Measured from the case's left side (x), the ground (z) and the panel's front face (y, rearward), in mm:

- The panel closes the front of a car CD changer and carries its sliding door.
- Steel covers, 0.8 thick, meet it at y = 22.2. Outside they span x 0 to 274 and z 2 to 77, with 3 mm corners. They go on last.
- The chassis walls' outer faces are at x = 2.8 and 271.2. Each has a peg, 4 across and 0.6 high, at y = 28, z = 39.5.
- A magazine passes through at x 6.6 to 130.5, z 17.8 to 63.2.
- The door is a 2 mm plate, z 13.5 to 66.5, front face at y = 2.35. It slides 126.5 to the right and needs a stop at each end. Its grip, at x 8 to 10.5 when shut, stands out in front.
- Two 262 mm rails hold the door from behind at y = 4.9. Each has 6.2 mm notches at x = 17, 97, 177 and 257.
- A pen must reach a reset button at x = 69.5, z = 8.
- -30 to 80 °C; 100,000 a year.

The panel has to locate on the chassis, guide a door and grow in heat without buckling. It is moulded in PC-ABS, which stands 80 °C, with a 2.3 mm front wall and 1 degree of draft.

A tab at each side snaps over the chassis peg with a 4.3 mm hole, made by a side core. Round the hole the tab is about 1.8 mm thick in a 2 mm gap, so once the cover is on it can't lift off the 0.6 mm peg. A 3 mm lip reaches under the covers, with 0.55 mm free at each end for growth. The tabs have only about 0.1 mm, so in heat they press the covers' sides out a little.

The opening is 131 x 48 mm at the back and flares 8 degrees outward to lead the magazine in. Its right edge stops the door's grip; a rib at the left jamb stops the door when it shuts. Two shelves guide the door with 0.2 mm of room at each edge, and four keys on each locate the rails. A 2.4 mm hole serves the reset button. The lower band is stepped, and two lugs stand on the left jamb.

The part in FreeCAD (millimetres):

```python
"""Front panel."""

import math

import FreeCAD as App
import Part
from FreeCAD import Vector

WIDTH = 274
HEIGHT = 75
FOOT = 2
TOP, MIDDLE = FOOT + HEIGHT, FOOT + HEIGHT / 2
COVER_T, CORNER, PANEL_DEPTH, PANEL_WALL = 0.8, 3, 22, 2.3
DIMPLE = 2
OPENING_X, OPENING_Z = (6, 137), (16, 64)
BAND_Z = 11.5
BEVEL_Z = 5.5
RESET_AT = (69.5, 8)
LUGS_Z = (36, 51)
DOOR_LAP = 2.5
RAIL_Y, RAIL_LENGTH, TRACK_W, RAIL_KEYS = 4.9, 262, 1.6, (-120, -40, 40, 120)
SNAP_AT = (28, MIDDLE)
SNAP_HOLE = 4.3
LIP_PLAY = 0.45  # room at each end for the panel to grow between the covers
DRAFT = 1
WALL_X = COVER_T + DIMPLE


def rect(y, u, v, radius=0):
    """The outline of an upright rectangle at depth y, u along x and v along z."""
    (u0, u1), (v0, v1) = sorted(u), sorted(v)
    if not radius:
        corners = [(u0, v0), (u1, v0), (u1, v1), (u0, v1), (u0, v0)]
        return Part.makePolygon([Vector(x, y, z) for x, z in corners])
    arcs = []
    for x, z, start in (
        (u1 - radius, v1 - radius, 0),
        (u0 + radius, v1 - radius, 90),
        (u0 + radius, v0 + radius, 180),
        (u1 - radius, v0 + radius, 270),
    ):
        angles = [math.radians(start + a) for a in (0, 45, 90)]
        points = [
            Vector(x + radius * math.cos(a), y, z + radius * math.sin(a)) for a in angles
        ]
        arcs.append(Part.Arc(*points).toShape())
    edges = []
    for arc, following in zip(arcs, arcs[1:] + arcs[:1]):
        side = Part.makeLine(arc.Vertexes[-1].Point, following.Vertexes[0].Point)
        edges += [arc, side]
    return Part.Wire(edges)


def pad(y, u, v, height, radius=0, taper=0):
    """A rectangle extruded from depth y; a negative height goes behind it."""
    base = rect(y, u, v, radius)
    if not taper:
        return Part.Face(base).extrude(Vector(0, -height, 0))
    inset = abs(height) * math.tan(math.radians(taper))
    (u0, u1), (v0, v1) = sorted(u), sorted(v)
    end = rect(
        y - height,
        (u0 + inset, u1 - inset),
        (v0 + inset, v1 - inset),
        radius - inset if radius else 0,
    )
    return Part.makeLoft([base, end], True, True)


w, lip = PANEL_WALL, COVER_T + 0.1

panel = pad(PANEL_DEPTH, (0, WIDTH), (FOOT, TOP), PANEL_DEPTH, CORNER, DRAFT)
front = min(panel.Faces, key=lambda face: face.CenterOfMass.y)
panel = panel.makeFillet(1.5, front.Edges)

# stepped and bevelled band
band = [(0, BAND_Z), (0, FOOT), (2, FOOT), (0.5, BEVEL_Z), (0.5, BAND_Z), (0, BAND_Z)]
band = Part.makePolygon([Vector(0, y, z) for y, z in band])
panel = panel.cut(Part.Face(band).extrude(Vector(WIDTH, 0, 0)))

# lip under the covers
panel = panel.fuse(
    pad(
        PANEL_DEPTH,
        (lip + LIP_PLAY, WIDTH - lip - LIP_PLAY),
        (FOOT + lip, TOP - lip),
        -3,
        CORNER - lip - LIP_PLAY,
    )
)
panel = panel.cut(
    pad(
        PANEL_DEPTH + 3,
        (w - 0.05, WIDTH - w + 0.05),
        (FOOT + w - 0.05, TOP - w + 0.05),
        PANEL_DEPTH + 3 - w,
        1,
        DRAFT,
    )
)

# snap tabs
for x, way in ((0, 1), (WIDTH, -1)):
    panel = panel.fuse(
        pad(
            PANEL_DEPTH - 3,
            (x + way * lip, x + way * (WALL_X + 0.02)),
            (MIDDLE - 7, MIDDLE + 7),
            -15,
            taper=DRAFT / 2,
        )
    )
    panel = panel.fuse(
        pad(
            w,
            (x + way * lip, x + way * (WALL_X + 0.17)),
            (MIDDLE - 7.15, MIDDLE + 7.15),
            w + 3 - PANEL_DEPTH,
            taper=DRAFT / 2,
        )
    )
    panel = panel.cut(
        Part.makeCylinder(
            SNAP_HOLE / 2, WALL_X + 1, Vector(x, *SNAP_AT), Vector(way, 0, 0)
        )
    )
    tip = PANEL_DEPTH + 12
    # lead-in
    corners = [
        (x + way * 1.9, tip),
        (x + way * 3, tip),
        (x + way * 3, tip - 3),
        (x + way * 1.9, tip),
    ]
    lead_in = Part.makePolygon([Vector(a, b, MIDDLE - 8) for a, b in corners])
    panel = panel.cut(Part.Face(lead_in).extrude(Vector(0, 0, 16)))

# door stop
panel = panel.fuse(pad(w, (OPENING_X[0] - 1.4, OPENING_X[0]), OPENING_Z, w - RAIL_Y))

# door tracks
for z, way in zip(OPENING_Z, (-1, 1)):
    track = z + way * (DOOR_LAP + 0.2), z + way * (DOOR_LAP + TRACK_W)
    panel = panel.fuse(
        pad(w, ((WIDTH - RAIL_LENGTH) / 2, (WIDTH + RAIL_LENGTH) / 2), track, w - RAIL_Y)
    )
    for x in RAIL_KEYS:
        panel = panel.fuse(
            pad(RAIL_Y, (WIDTH / 2 + x - 3, WIDTH / 2 + x + 3), track, -1.5, taper=DRAFT)
        )

panel = panel.cut(pad(w, OPENING_X, OPENING_Z, w, 2, -DRAFT * 8))
panel = panel.cut(
    Part.makeCylinder(2.4 / 2, w, Vector(RESET_AT[0], 0, RESET_AT[1]), Vector(0, 1, 0))
)

panel = panel.fuse(pad(0, (1.9, 5.3), (25, 55), 1, 0.8, DRAFT * 5))
for z in LUGS_Z:
    root = rect(-1, (2.1, 5.1), (z - 3.5, z + 3.5), 0.5)
    tip = rect(-1 - 5.5, (2.8, 4.4), (z - 1, z + 1), 0.5)
    panel = panel.fuse(Part.makeLoft([root, tip], True))

result = panel.removeSplitter()
Part.show(result)
```
